- Drives one rubber track of a mower from a hub turning at 93 rpm. The track should run at about 3.4 km/h.
- Track: 60 mm pitch, carcass 18 mm thick, cords 14 mm below its inner face. Each link has a window 34 mm along the track by 16 mm across.
- Guide lugs 20 mm high stand from 9 mm outward on both sides of the track's centre line.
- Hub: 44 mm spigot, 12.7 mm long, and four M10 bolts on a 70 mm circle, on the 45° lines.
- Torque: 170 N m peak, both ways.
- Runs in soil, grit and wet grass.
- 600 a year.

At 93 rpm, 3.4 km/h means 600 mm a turn, so ten teeth at 60 mm pitch. The cords must then run at 600 / 2π = 95.5 mm radius, which puts the root circle 14 mm lower, at 81.5 mm.

One 12.7 mm plate is enough. It leaves 1.6 mm each side in the 16 mm window and passes between the guide lugs. I laser-cut it from C45, which resists grit better than mild steel.

The teeth taper from 23 mm wide at the root circle to 10 mm at 98 mm radius, so they enter a 34 mm window freely and stay inside the carcass. If one tooth takes the whole peak pull of 1.78 kN at the cords, 14 mm above its root, the bending stress is about 22 MPa.

The 44.3 mm bore centres on the spigot, and four 11 mm holes take the bolts. Six 34 × 16 mm slots lie between bolts and rim.

The part in CadQuery (millimetres):

```python
"""Sprocket."""

import math
import cadquery as cq

T12 = 12.7
CLEAR = {3: 3.4, 4: 4.5, 5: 5.5, 6: 6.6, 8: 9, 10: 11, 12: 13, 20: 20.5}  # ISO 273 holes, but for the closer one at 20

TRACK_PITCH = 60
CORD = 14
TEETH = 10
SPROCKET_R = TEETH * TRACK_PITCH / (2 * math.pi) - CORD
HUB_BOLTS = 35
SPIGOT = 44

TOOTH_TIP, TOOTH_ROOT_W, TOOTH_TIP_W = 98, 13, 5

tooth = (
    cq.Workplane("XY")
    .polyline([
        (SPROCKET_R - 4, -TOOTH_ROOT_W),
        (TOOTH_TIP, -TOOTH_TIP_W),
        (TOOTH_TIP, TOOTH_TIP_W),
        (SPROCKET_R - 4, TOOTH_ROOT_W),
    ])
    .close()
    .extrude(T12)
    .edges("|Z and >X")
    .fillet(3)
)

sprocket = cq.Workplane("XY").circle(SPROCKET_R).extrude(T12)
for k in range(TEETH):
    sprocket = sprocket.union(tooth.rotate((0, 0, 0), (0, 0, 1), 360 * k / TEETH))

sprocket = (
    sprocket
    .faces(">Z")
    .workplane(origin=(0, 0, 0))
    .hole(SPIGOT + 0.3)
    .polarArray(HUB_BOLTS, 45, 360, 4)
    .hole(CLEAR[10])
    .polarArray(61, 0, 360, 6)
    .slot2D(34, 16, 90)
    .cutThruAll()
)

result = sprocket
```
